Sixteen sets of swinging blades hang on the drum of a mower's rotor, each on an M12 bolt between two of these parts. From the drum's axis, the drum's surface lies at 44.5 mm radius and the bolt at 70 mm. A hard bush 16.4 mm long is clamped between the pair, and the blades, 40 mm wide, must be able to fold back onto the drum. At 2,700 rpm the blades, bush and bolt pull outward with about 4.3 kN, so some 2.2 kN falls on each part, with shocks from stones on top. With 300 machines a year, 9,600 are needed.

At 9,600 a year and one flat shape, a laser-cut plate that needs no further machining is the obvious form. I choose 6 mm S355, which welds well to a steel drum and has more reserve against blows than plain mild steel.

The foot is cut to the drum's 44.5 mm radius. It sits on the drum without a jig for its height and gives about 58 mm of weld along its outer face. The inner face must stay free of weld: each set's three 5 mm blades, with their play, take 15.6 of the 16.4 mm between the pair, and a bead there would hold them off the drum. A 5 mm fillet outside, carried round both ends of the foot, has a throat of 3.5 mm and takes the steady pull at 2,200 / (58 × 3.5) = 11 MPa, while the clamped bush keeps the pair from tipping. From there the sides taper to a 19 mm radius round the bolt, so the tip ends at 89 mm and adds little mass far out.

The hole is 12.5 mm. It leaves 12.7 mm of metal on each side, and the steady pull gives 2,200 / (2 × 12.7 × 6) = 14 MPa. The rest is reserve for stones. Because the lug is flat and stands beside the blades, they can fold right down to the drum between the pair.

The model, in build123d:

```python
"""Flail lug. The drum's axis is at the origin, the pin on +x."""

import math
from build123d import *

PLATE = 6
HEAVY = 10
DRUM_D = 89
FLAIL_R = 70
LUG_R = 19
LUG_BASE = 28


def polar(r, angle, about=(0, 0)):
    return (about[0] + r * math.cos(math.radians(angle)), about[1] + r * math.sin(math.radians(angle)))


def heading(a, b):
    return math.degrees(math.atan2(b[1] - a[1], b[0] - a[0]))


def face_of(edges):
    face = Face(Wire(edges))
    return face if face.normal_at().Z > 0 else -face


def tangents(circles):
    """For each run of a string laid anticlockwise round circles (x, y, r), the angle of its outward normal."""
    return [heading(a, b) - 90 + math.degrees(math.asin((a[2] - b[2]) / math.dist(a[:2], b[:2]))) for a, b in zip(circles, circles[1:] + circles[:1])]


def wrap_edges(circles):
    normals, edges = tangents(circles), []
    for k, (x, y, r) in enumerate(circles):
        come, go, following = normals[k - 1], normals[k], circles[(k + 1) % len(circles)]
        if r:
            sweep_angle = (go - come) % 360 if r > 0 else -((come - go) % 360)
            edges.append(Edge.make_three_point_arc(*(polar(r, come + sweep_angle * f, (x, y)) for f in (0, 0.5, 1))))
        edges.append(Edge.make_line(polar(r, go, (x, y)), polar(following[2], go, following[:2])))
    return edges


def wrap(circles):
    """What a string laid anticlockwise round circles (x, y, r) encloses; r = 0 is a corner, and r < 0 presses in from outside."""
    return face_of(wrap_edges([(*c, 0)[:3] for c in circles]))


def holes(points, d, plane=Plane.XY, depth=None):
    """Round holes through a plate that lies on plane; with depth, only so far to each side of it."""
    with Locations(*(plane.location * Pos(*p) for p in points)):
        Cylinder(d / 2, 2 * (depth or 4 * HEAVY), mode=Mode.SUBTRACT)


with BuildPart() as part:
    extrude(wrap([(30, LUG_BASE), (30, -LUG_BASE), (FLAIL_R, 0, LUG_R)]), PLATE)
    holes([(0, 0)], DRUM_D)
    holes([(FLAIL_R, 0)], 12.5)

result = part.part
```
